The plate you are designing sets where a folding rotor arm stops and keeps it there. It is fixed under the arm and turns with it, through 121° between open and folded.

Measure angles about the hinge axis from the line of two spring-loaded balls, with the arm at mid-swing. The balls are 5 mm in diameter, opposite each other at 11 mm radius, and each presses up with 50 N. The fixed housing has two stop lugs at 90° to that line, each 16° wide, reaching in to 14.5 mm radius. Its recess has a radius of 16.75 mm. The arm's pivot is 11.85 mm thick, with 2 mm pin holes on the ball line at 13 mm radius. The hinge's bush ends 1.7 mm below the arm.

At either end the arm must be pressed against its stop with at least 0.4 N·m, since the motor reacts with 0.23. Grease is present; dew is likely. 1,000 a year.

Balls under 50 N would wear grooves in soft metal, and dew rules out plain steel. I take 1.5 mm stainless 420, laser-cut flat and then hardened; tumbling rounds the seats' rims.

A disc of 28.4 mm diameter passes inside the lugs. Two teeth reach out to 16.45 mm and strike them. For 60.5° of swing each way past an 8° half lug, each tooth may be 2 × (90 − 60.5 − 8) = 43° wide.

Four 4 mm holes are the ball seats, two for each end position. They lie 0.6 mm beyond the stops, at 63.6° from the ball line. The ball therefore never reaches the centre; it bears on the rim 1.4 mm off its own axis and keeps pushing the arm home. That gives 2 × 50 × 11 × 1.4/2.07 = 0.74 N·m without friction, and about 0.45 with it. Seats exactly at the stops would leave the arm loose. Two 2 mm holes take the pins to the pivot.

The part in CadQuery (millimetres):

```python
"""Front detent plate."""

import math
import cadquery as cq

FRONT_FOLD = 121
PIVOT_D = 12
BALL_R = 11
SEAT_D = 4
SEAT_LEAD = 0.6
DETENT_D = 28.4
DETENT_T = 1.5
RIM_R = 16.75
STOP_PLAY = 0.3
LUG_HALF = 8
DOWEL_D = 2
DOWEL_R = 13


def polar(radius, degrees):
    return (radius * math.cos(math.radians(degrees)), radius * math.sin(math.radians(degrees)))


def sector(inner, outer, middle, half):
    return (
        cq.Workplane("XY")
        .moveTo(*polar(outer, middle - half))
        .threePointArc(polar(outer, middle), polar(outer, middle + half))
        .lineTo(*polar(inner, middle + half))
        .threePointArc(polar(inner, middle), polar(inner, middle - half))
        .close()
    )


DOWEL_PLACES = [(0, DOWEL_R), (0, -DOWEL_R)]


def detent_blank(fold):
    """The plate before the holes for its pins are drilled."""
    seat = abs(fold) / 2 + math.degrees(SEAT_LEAD / BALL_R)
    plate = cq.Workplane("XY").circle(DETENT_D / 2).extrude(DETENT_T)
    for middle in (90, -90):
        stop = sector(BALL_R, RIM_R - STOP_PLAY, middle, 90 - abs(fold) / 2 - LUG_HALF)
        plate = plate.union(stop.extrude(DETENT_T))
    return (
        plate.faces(">Z")
        .workplane(origin=(0, 0, DETENT_T))
        .hole(PIVOT_D + 2 * 0.15)
        .pushPoints([polar(BALL_R, ball + end * seat) for ball in (90, -90) for end in (1, -1)])
        .hole(SEAT_D)
    )


fold = FRONT_FOLD

result = (
    detent_blank(fold)
    .faces(">Z")
    .workplane(origin=(0, 0, DETENT_T))
    .pushPoints(DOWEL_PLACES)
    .hole(DOWEL_D)
)
```
